Outboard cover for the left hip drive of a walking exoskeleton, wiped daily indoors. Thirty a year.

From the hip axis: u up, f forward, z outboard. The drive fills radius 47 to z 20 and 45 to z 113; a cable coil above reaches radius 37 at z 121, and swells to radius 42 at z 119 when the hip is fully extended. A board with wiring extends to u 121, f ±27, z 82. The cover meets a lid at z 10. Two M3 screws enter its posts, which end at z 79, at u 106, f −78 and u 56, f −54. A post 58 wide leaves through the top between z 22 and 58. An M20 cable gland faces rearward at u 72, z 66. The drive's widest ring has a 5 mm notch at u −8, f −47, from z 14 to 20; it takes a key on the cover only if the ring is fitted the right way round. A cap disc 40 mm across and 1 mm thick is glued flush into the top.

A 6 mm harness, already plugged in, leaves at z 73 and sweeps from 82° to 233°, counted from up through forward. At full flexion the thigh's hard corner reaches f 54.6, u 47: closing gaps need 25 mm. No 12 mm finger may enter.

One cover has to follow a tall round drive and a low, wide board, so I join a drum of 50 mm radius, which reaches z 132, to a box that stops at z 85. A 4 mm gusset braces the step between them. Thirty a year cannot pay for a mould with this shape, so it is sintered in PA12 with 1.8 mm walls and painted for wiping.

The drum's wall leaves 1.2 mm round the drive's widest ring, and the lip at its rim 0.3 mm. The ring stands still, so a touch there does no harm. The box's front face lies at f 29.5, which keeps 25.1 mm from the thigh's corner. The drum is round about the axis, so its gap never closes.

The harness gets a slot 9.5 mm high over its whole sweep, too low for a 12 mm finger. A 7 mm slit runs from the open rim into that slot, so the cover slips over the harness with its plugs in place. But on their own, slot and slit leave the wall below them hanging by one end from 82° to 196°, 98 mm long, 58.5 high and 1.8 thick: at a modulus of 1650 MPa, 10 N at the slit bends it out by some 27 mm, and a finger gets in. So a seat crosses the slit, sunk 3.5 mm into the drum, 25 mm wide and from z 34 to 58, with two 3.2 mm holes on each side of the slit. Plastic push rivets hold a curved 2 mm plate in it once the harness is in its slot. The plate is sintered in PA12 too, 24.6 mm wide and 23.6 high, with the same four holes. It ties the loose end to the 25 mm of wall between the slit and 233°: even if that wall alone took 10 N at the plate, it would bend out by only 1.1 mm. Above and below the plate the slit stays open, but its 7 mm are too narrow for a finger. Neither plate nor rivet heads may stand proud of the drum, as the thigh passes there and the gap would close on a finger. The plate lies 1.5 mm below the drum's face, so the heads may be 1.3 mm high. Behind the seat the 1.8 mm wall comes in to radius 44.7; the drive has room for it there, as above z 30 it reaches 45 only at its lobes and is 38 in radius between them. That leaves 6.7 mm for the rivets' tails. The opening at the top is 60 mm wide and reaches z 59, just clear of the leaning post.

The model, in CadQuery:

```python
"""Hip cover left."""

import math
import cadquery as cq

SWIVEL_Z = 40
HIP_RANGE = (-20, 100)
CLEAR = {3: 3.4, 4: 4.5, 5: 5.5, 6: 6.6}
ARM_D = 94
RING_Z = 14
KEY_D = 4
KEY_AT = 100
HOUSING_Z = 20
WALL, COVER_Z, BULB_R, BULB_TOP, BULB_EDGE = 1.8, 10, 50, 132, 28
WINDOW_TOP = 66.5
CABLE_SLOT = 11.5
CABLE_D = 6
GLAND_D = 20
HIP_WAY = (182 - HIP_RANGE[1], 213 - HIP_RANGE[0])
HIP_SLOT = 9.5
HIP_SLIT = 200
SLIT_SEAT_W, SLIT_SEAT_Z, SLIT_SEAT_DEPTH = 25, (34, 58), 3.5       # for the riveted plate that bridges the slit
SLIT_RIVET_D, SLIT_RIVET_Y, SLIT_RIVET_Z = 3.2, 8, (39, 53)         # hole, distance from the slit's middle, and heights
BADGE_D, BADGE_T = 40, 1
BLOCK_TOP, BLOCK_REAR = 85, 100
BLOCK_THROAT = 29.5     # keeps 25 between the box and the thigh's hard corner at full flexion, as ISO 13854 asks for fingers
BLOCK_OUTLINE = [(0, BLOCK_THROAT), (62, BLOCK_THROAT), (80, 48), (119, 48), (135, 4), (117, -BLOCK_REAR), (38, -BLOCK_REAR), (0, -48)]
BLOCK_SCREWS, BLOCK_CABLE = [(106, -78), (56, -54)], (72, 66)
GUSSET_H, GUSSET_L, GUSSET_T = 14, 12, 4      # between the bulb and the block's face
FLEX_X = 114
ROCKER = 17
POST_OPENING = 60
POST_TOP = 140


def polar(r, angle):
    return r * math.cos(math.radians(angle)), r * math.sin(math.radians(angle))


CENTRE = [(0, 0)]


def boss(d, z0, z1, spots=CENTRE, on="XY"):
    return cq.Workplane(on).workplane(offset=z0).pushPoints(spots).circle(d / 2).extrude(z1 - z0)


def sector(r0, r1, a0, a1, z0, z1):
    middle = (a0 + a1) / 2
    return (
        cq.Workplane("XY", origin=(0, 0, z0))
        .moveTo(*polar(r1, a0))
        .threePointArc(polar(r1, middle), polar(r1, a1))
        .lineTo(*polar(r0, a1))
        .threePointArc(polar(r0, middle), polar(r0, a0))
        .close()
        .extrude(z1 - z0)
    )


def bulb(wall=0):
    """The drum over a drive; with wall, the room inside it."""
    r, top, edge = BULB_R - wall, BULB_TOP - wall, BULB_EDGE - wall
    return (
        cq.Workplane("YZ")
        .moveTo(0, COVER_Z + wall)
        .lineTo(r, COVER_Z + wall)
        .lineTo(r, top - edge)
        .tangentArcPoint((r - edge, top), relative=False)
        .lineTo(0, top)
        .close()
        .revolve(360, (0, 0), (0, 1))
    )


def cable_way(cover, angles, width):
    top = WINDOW_TOP + CABLE_SLOT
    return cover.cut(sector(BULB_R - 8, BULB_R + 8, *angles, top - width, top))


def cap_seat(cover):
    floor = BULB_TOP - BADGE_T
    return (
        cover
        .union(boss(BADGE_D + 2, floor - WALL, floor + 0.2))
        .cut(boss(BADGE_D + 0.4, floor, BULB_TOP + 2))
    )


def slit_seat(cover):
    """Sunk across the slit, so that neither the plate that bridges it nor the rivets' heads stand proud of the drum."""
    (low, high), floor = SLIT_SEAT_Z, BULB_R - SLIT_SEAT_DEPTH
    half, edge, aside = (math.degrees(along / floor) for along in (SLIT_SEAT_W / 2, SLIT_SEAT_W / 2 + WALL, SLIT_RIVET_Y))
    cover = (
        cover
        .union(sector(floor - WALL, BULB_R - 1, HIP_SLIT - edge, HIP_SLIT + edge, low - WALL, high + WALL))
        .cut(sector(floor, BULB_R + 1, HIP_SLIT - half, HIP_SLIT + half, low, high))
    )
    for angle in (HIP_SLIT - aside, HIP_SLIT + aside):
        outward = cq.Plane(origin=(0, 0, 0), xDir=(0, 0, 1), normal=(*polar(1, angle), 0))
        cover = cover.cut(boss(SLIT_RIVET_D, floor - WALL - 1, BULB_R, [(z, 0) for z in SLIT_RIVET_Z], outward))
    return cover


def block_plan():
    plan = cq.Wire.makePolygon([cq.Vector(x, y, COVER_Z) for x, y in BLOCK_OUTLINE], close=True)
    plan = plan.fillet2D(6, plan.Vertices())
    return cq.Workplane("XY", origin=(0, 0, COVER_Z)).add(plan).toPending()


def make_hip_cover_left():
    cover = block_plan().extrude(BLOCK_TOP - COVER_Z).faces(">Z").edges().fillet(3)
    gusset = (
        cq.Workplane("XZ")
        .polyline([(BULB_R - 1, BLOCK_TOP - 1), (BULB_R + GUSSET_H, BLOCK_TOP - 1), (BULB_R - 1, BLOCK_TOP + GUSSET_L)])
        .close()
        .extrude(GUSSET_T / 2, both=True)
    )
    cover = cover.union(bulb()).union(gusset)

    cover = (
        cover
        .cut(block_plan().offset2D(-WALL).extrude(BLOCK_TOP - WALL - COVER_Z))
        .cut(bulb(WALL))
        .cut(boss(ARM_D + 0.6, COVER_Z, COVER_Z + WALL + 1))
    )
    post_opening = (
        cq.Workplane("XY", origin=(FLEX_X, 0, COVER_Z))
        .box(POST_TOP + 5 - FLEX_X, POST_OPENING, SWIVEL_Z + ROCKER + 2 - COVER_Z, centered=(False, True, False))
    )
    cover = cover.cut(post_opening)     # the swivel post leans here

    cover = (
        cover
        .union(boss(10, BLOCK_TOP - 6, BLOCK_TOP - 1, BLOCK_SCREWS))
        .cut(boss(CLEAR[3], BLOCK_TOP - 6, BLOCK_TOP, BLOCK_SCREWS))
        .cut(boss(GLAND_D + 0.3, BLOCK_REAR - 10, BLOCK_REAR + 1, [BLOCK_CABLE], "XZ"))
    )
    cover = cable_way(cover, HIP_WAY, HIP_SLOT)
    cover = slit_seat(cover)
    slit = (
        cq.Workplane("XY", origin=(0, 0, COVER_Z))
        .center(*polar(BULB_R, HIP_SLIT))
        .slot2D(16 + CABLE_D + 1, CABLE_D + 1, HIP_SLIT)
        .extrude(WINDOW_TOP + CABLE_D - COVER_Z)
    )
    cover = cover.cut(slit)      # slips over the harness
    cover = cover.union(boss(KEY_D, RING_Z, HOUSING_Z - 1, [polar(ARM_D / 2 + 0.4, -KEY_AT)]))
    return cap_seat(cover)


result = make_hip_cover_left()
```
